A bench-mounted robot arm needs a foot that carries its column and houses its controller. Datum: where the arm's first axis meets the underside, z up, x toward the connectors, in mm. The column bears, 175 across, on a plane through (-3, 0, 54.5) that rises 9° toward +x; it has a 135.88 spigot 3 long, eight M6 threads on a 151 circle from 22.5°, and at 0° on that circle a slip hole for a 3 mm dowel, which is pressed into the foot. M8 bench bolts stand at (-65, ±81) and (84, ±93), 6 mm bench pins at (55, ±99). A 122 × 52 connector panel is centred at x = 141, z = 35, with M3 screws 56.5 and 21.5 either side of its centre. A floor plate, seated at z = 5.5, has M4 screws at (-94, 0), (10, ±94) and (108, ±60). The arm tips and twists it with up to 356 N m, amid splashes; 400 a year.

The foot is a box open below, with a slanted deck, a connector end and bolt rails. That suits an A356 sand casting round one core; milling it from solid would turn most of the block into chips. The box's sides have 2° of draft and walls are 5 mm. The deck is 8 mm thick, with pads that bring it to 12 mm under the column screws, and a 136 mm throat centres the spigot and passes cables.

Rails 10 mm high carry the bench bolts, which are reached from above with the arm in place. Their rows are 149 mm apart, so 356 N m pulls about 356 / 0.149 / 2 = 1.2 kN on each of two bolts. The rear two cut into the flared wall, so bosses close it behind them.

The box's end wall is 18 mm thick. The panel's pocket goes at least 7 mm into it, which leaves a hood over the connectors and metal for the M3 threads.

CAD program (CadQuery, mm):

```python
"""Foot."""

import math
import cadquery as cq

METRIC = {
    3: dict(pitch=0.5, clear=3.4),
    4: dict(pitch=0.7, clear=4.5),
    6: dict(pitch=1, clear=6.6),
    8: dict(pitch=1.25, clear=9),
}
DOWEL, DOWEL_LENGTH, DOWEL_FIT = 3, 8, 0.02
DOWEL_TIGHT = DOWEL - DOWEL_FIT
LEAD = 0.5  # lead-in chamfers

LARGE_R = 138 / 2
STOCK = 2
FLARE_TOP = 182
FLARE_RADIUS = 400
SEAM_HEIGHT, SEAM_TILT = 55, 9  # the column stands on the foot in a plane that rises toward the box
BOX_END, BOX_HEIGHT, BOX_HALF, BOX_CORNER, BOX_BLEND, BOX_DRAFT = 148, 70, 71, 8, 40, 2
RAIL_HEIGHT = 10
RAIL = [(-104, 62), (-76, 97), (-30, 113), (30, 111), (100, 104)]
BOLTS = [(x, side * y) for x, y in ((-65, 81), (84, 93)) for side in (1, -1)]
BOLT_M = 8
SPOT_FACE = 16
BOLT_SEAT = RAIL_HEIGHT - 0.5
BENCH_PINS, BENCH_PIN = [(55, side * 99) for side in (1, -1)], 6  # H7 holes for the bench's two dowels
FOOT_WALL = 5
DECK = 8
END_WALL = 18
THROAT = 136
THROAT_X = -3
COLUMN_PCD, COLUMN_COUNT, COLUMN_M, COLUMN_FIRST = 151, 8, 6, 22.5
COLUMN_PAD = 17
COLUMN_GRIP = DECK + 4
FOAM_FITTED = 2
SHEET = 3.04
PLATE_SEAT = 5.5
LEDGE = 6.5
PLATE_BOSS = 16
PLATE_SCREW_M, PLATE_SCREW_LENGTH = 4, 12
PLATE_SCREWS = [(-94, 0), (10, 94), (10, -94), (108, 60), (108, -60)]
PANEL, PANEL_Z, PANEL_SEAT, WINDOW, PANEL_CORNER = (122, 52), 35, BOX_END - 7, (104, 40), 6
PANEL_SCREWS = [(y, z) for y in (-56.5, 56.5) for z in (-21.5, 21.5)]
PANEL_SCREW_M, PANEL_SCREW_LENGTH = 3, 8
GASKET_STEP = 3.5

SEAM = cq.Plane(cq.Location((0, 0, SEAM_HEIGHT), (0, 1, 0), -SEAM_TILT) * cq.Location((THROAT_X, 0, 0)))
PANEL_PLACE = cq.Plane((PANEL_SEAT, 0, PANEL_Z), (0, 1, 0), (1, 0, 0))
COLUMN_SCREWS = [
    (COLUMN_PCD / 2 * math.cos(math.radians(a)), COLUMN_PCD / 2 * math.sin(math.radians(a)))
    for a in (COLUMN_FIRST + 360 * k / COLUMN_COUNT for k in range(COLUMN_COUNT))
]


def spun(corners):
    """A half section given as (diameter, z), revolved about Z."""
    return cq.Workplane("XZ").polyline([(d / 2, z) for d, z in corners]).close().revolve(360, (0, 0, 0), (0, 1, 0))


def on_plane(plane, points):
    return [plane.location * cq.Location((x, y, 0)) for x, y in points]


def from_below(points, z):
    return [cq.Location((x, y, z), (1, 0, 0), 180) for x, y in points]


def outward(points):
    """Places whose x points away from the middle of the foot."""
    return [cq.Location((x, y, 0), (0, 0, 1), math.degrees(math.atan2(y, x))) for x, y in points]


def copies(tool, places):
    """A copy of the tool at each place."""
    return cq.Workplane(obj=cq.Compound.makeCompound([tool.val().moved(place) for place in places]))


def point_of(d):
    """Length of a 118 degree drill point."""
    return d / 2 / math.tan(math.radians(59))


def tap_depths(m, engaged):
    """Thread and drill depth of a blind hole for a screw that enters so far."""
    pitch = METRIC[m]["pitch"]
    thread = math.ceil((engaged + 1.5 * pitch) * 5) / 5
    return thread, math.ceil((thread + 1.5 * pitch + 0.05) * 5) / 5


def tapped(m, engaged):
    core, (thread, drill) = m - METRIC[m]["pitch"], tap_depths(m, engaged)
    return spun([(0, 0), (m, 0), (m, -thread), (core, -thread), (core, -drill), (0, -drill - point_of(core))])


def reamed(d, depth):
    """A blind dowel hole, with the drilled end that the reamer leaves."""
    return spun([(0, 0), (d, 0), (d, -depth), (d - 0.2, -depth), (d - 0.2, -depth - 0.6), (0, -depth - 0.6 - point_of(d - 0.2))])


def flare(z):
    """Radius of the base at that height: an arc, which ends in a skirt as high as the rails."""
    return LARGE_R + FLARE_RADIUS - math.sqrt(FLARE_RADIUS ** 2 - (FLARE_TOP - max(z, RAIL_HEIGHT)) ** 2) + max(RAIL_HEIGHT - z, 0) * math.tan(math.radians(BOX_DRAFT))


def foot_outline(z, wall=0.0, end_wall=0.0):
    """The foot's plan at that height: the flare, blended into the connector box."""
    lean = (BOX_HEIGHT - z) * math.tan(math.radians(BOX_DRAFT))
    r, half, end, blend = flare(z) - wall, BOX_HALF + lean - wall, BOX_END + lean - end_wall, BOX_BLEND + wall
    centre_x = math.sqrt((r + blend) ** 2 - (half + blend) ** 2)
    leave_x, leave_y = centre_x * r / (r + blend), (half + blend) * r / (r + blend)
    return (
        cq.Workplane("XY", origin=(0, 0, z))
        .moveTo(leave_x, leave_y)
        .threePointArc((-r, 0), (leave_x, -leave_y))
        .tangentArcPoint((centre_x, -half), relative=False)
        .lineTo(end - BOX_CORNER, -half)
        .tangentArcPoint((end, BOX_CORNER - half), relative=False)
        .lineTo(end, half - BOX_CORNER)
        .tangentArcPoint((end - BOX_CORNER, half), relative=False)
        .lineTo(centre_x, half)
        .tangentArcPoint((leave_x, leave_y), relative=False)
        .close()
        .val()
    )


def rail_outline(inset, z):
    edge = [(RAIL[0][0] + 2 * inset, RAIL[0][1]), *((x - math.copysign(inset, x), y - inset) for x, y in RAIL[1:])]
    return (
        cq.Workplane("XY", origin=(0, 0, z))
        .moveTo(*edge[0])
        .spline(edge[1:], includeCurrent=True)
        .lineTo(edge[-1][0], BOX_HALF - 10)
        .lineTo(edge[0][0] + 30, edge[0][1] - 20)
        .close()
        .val()
    )


def lofted(outlines):
    return cq.Workplane(obj=cq.Solid.makeLoft(outlines))


def beyond_seam(offset):
    """All that lies above the plane so far over the seam."""
    return cq.Workplane(SEAM).workplane(offset=offset).circle(300).extrude(200)


def foot_body():
    """The foot's outside."""
    rail = lofted([rail_outline(0, 0), rail_outline(0.4, RAIL_HEIGHT)])
    return (
        lofted([foot_outline(z) for z in (RAIL_HEIGHT, 30, 50, BOX_HEIGHT)])
        .edges(">Z")
        .fillet(4)
        .union(lofted([foot_outline(z) for z in (0, RAIL_HEIGHT)]))
        .union(rail)
        .union(rail.mirror("XZ"))
        .cut(beyond_seam(0))
    )


def boss(d, z):
    """A drafted boss inside the foot, which runs into the wall along its x."""
    return (
        cq.Workplane("XY", origin=(d / 2, 0, z))
        .slot2D(2 * d, d)
        .workplane(offset=BOX_HEIGHT)
        .slot2D(2 * d + 5, d + 5)
        .loft()
    )


def plate_recess(inset=0.0):
    """Plan of the recess for the bottom plate, or of a line so far inside it, on z = 0."""
    return (
        cq.Sketch()
        .face(foot_outline(0, FOOT_WALL + inset, END_WALL + inset))
        .push(outward(BOLTS[:2]))
        .circle(SPOT_FACE / 2 + FOOT_WALL + inset, mode="s")
        .reset()
        .vertices(cq.selectors.BoxSelector((-200, -200, -1), (0, 200, 1)))
        .fillet(BOX_CORNER)
        .reset()
    )


def foot_room():
    """The hollow under the deck, with a pad for each column screw, and the opening through the ledge that the bottom plate seals on."""
    pad = spun([(0, 1 - DECK), (COLUMN_PAD + 1, 1 - DECK), (COLUMN_PAD, -COLUMN_GRIP), (COLUMN_PAD - 0.4, -COLUMN_GRIP - STOCK), (0, -COLUMN_GRIP - STOCK)])
    bolt_boss, plate_boss = boss(SPOT_FACE + 8, -STOCK - 2), boss(PLATE_BOSS, PLATE_SEAT)
    plate_places = [cq.Location((x, y, 0), (0, 0, 1), math.copysign(90, y) if y else 180) for x, y in PLATE_SCREWS]
    return (
        lofted([foot_outline(z, FOOT_WALL, END_WALL) for z in (RAIL_HEIGHT, 30, 50, BOX_HEIGHT - FOOT_WALL)])
        .cut(beyond_seam(-DECK))
        .cut(copies(pad, on_plane(SEAM, COLUMN_SCREWS)))
        .cut(copies(bolt_boss, outward(BOLTS[:2])))
        .union(cq.Workplane("XY").placeSketch(plate_recess(LEDGE)).extrude(RAIL_HEIGHT))
        .cut(copies(plate_boss, plate_places))
        .union(cq.Workplane("XY", origin=(0, 0, PLATE_SEAT)).placeSketch(plate_recess()).extrude(-(PLATE_SEAT + STOCK + 1)))
    )


def plate_engaged():
    return PLATE_SCREW_LENGTH - SHEET - FOAM_FITTED


def panel_pocket(length, height, corner, depth):
    """A rounded block on the panel's seat."""
    return cq.Workplane(PANEL_PLACE).rect(length, height).extrude(depth).edges("|X").fillet(corner)


def round_window(beyond):
    """Length, height and corner radius of a line so far outside the window."""
    return WINDOW[0] + 2 * beyond, WINDOW[1] + 2 * beyond, PANEL_CORNER + beyond


def make_foot():
    foot = foot_body().cut(foot_room())

    # the column's seat
    throat = spun([(0, 1), (THROAT + 2 * LEAD + 2, 1), (THROAT, -LEAD), (THROAT, -COLUMN_GRIP - 1), (0, -COLUMN_GRIP - 1)])
    column_faces = cq.Workplane(SEAM).workplane(offset=-COLUMN_GRIP).pushPoints(COLUMN_SCREWS).circle((COLUMN_PAD + 1) / 2).extrude(-(STOCK + 1))
    column_holes = cq.Workplane(SEAM).pushPoints(COLUMN_SCREWS).circle(METRIC[COLUMN_M]["clear"] / 2).extrude(-COLUMN_GRIP)
    foot = (
        foot.cut(copies(throat, [SEAM.location]))
        .cut(column_faces)
        .cut(column_holes)
        .cut(copies(reamed(DOWEL_TIGHT, DOWEL_LENGTH / 2), on_plane(SEAM, [(COLUMN_PCD / 2, 0)])))
    )

    # the bench's bolts and dowels, and the bottom plate's screws
    foot = (
        foot.cut(cq.Workplane("XY", origin=(0, 0, BOLT_SEAT)).pushPoints(BOLTS).circle(SPOT_FACE / 2).extrude(BOX_HEIGHT))
        .cut(cq.Workplane("XY").pushPoints(BOLTS).circle(METRIC[BOLT_M]["clear"] / 2).extrude(RAIL_HEIGHT))
        .cut(copies(reamed(BENCH_PIN, BENCH_PIN), from_below(BENCH_PINS, 0)))
        .cut(copies(tapped(PLATE_SCREW_M, plate_engaged()), from_below(PLATE_SCREWS, PLATE_SEAT)))
    )

    # the panel lies deep, under a hood
    foot = foot.cut(panel_pocket(PANEL[0] + 1, PANEL[1] + 1, PANEL_CORNER, 15))
    for beyond, depth in ((GASKET_STEP, FOAM_FITTED), (0, PANEL_SEAT - BOX_END + END_WALL + 0.5)):
        foot = foot.cut(panel_pocket(*round_window(beyond), -depth))
    return foot.cut(copies(tapped(PANEL_SCREW_M, PANEL_SCREW_LENGTH - SHEET), on_plane(PANEL_PLACE, PANEL_SCREWS)))


result = make_foot()
```
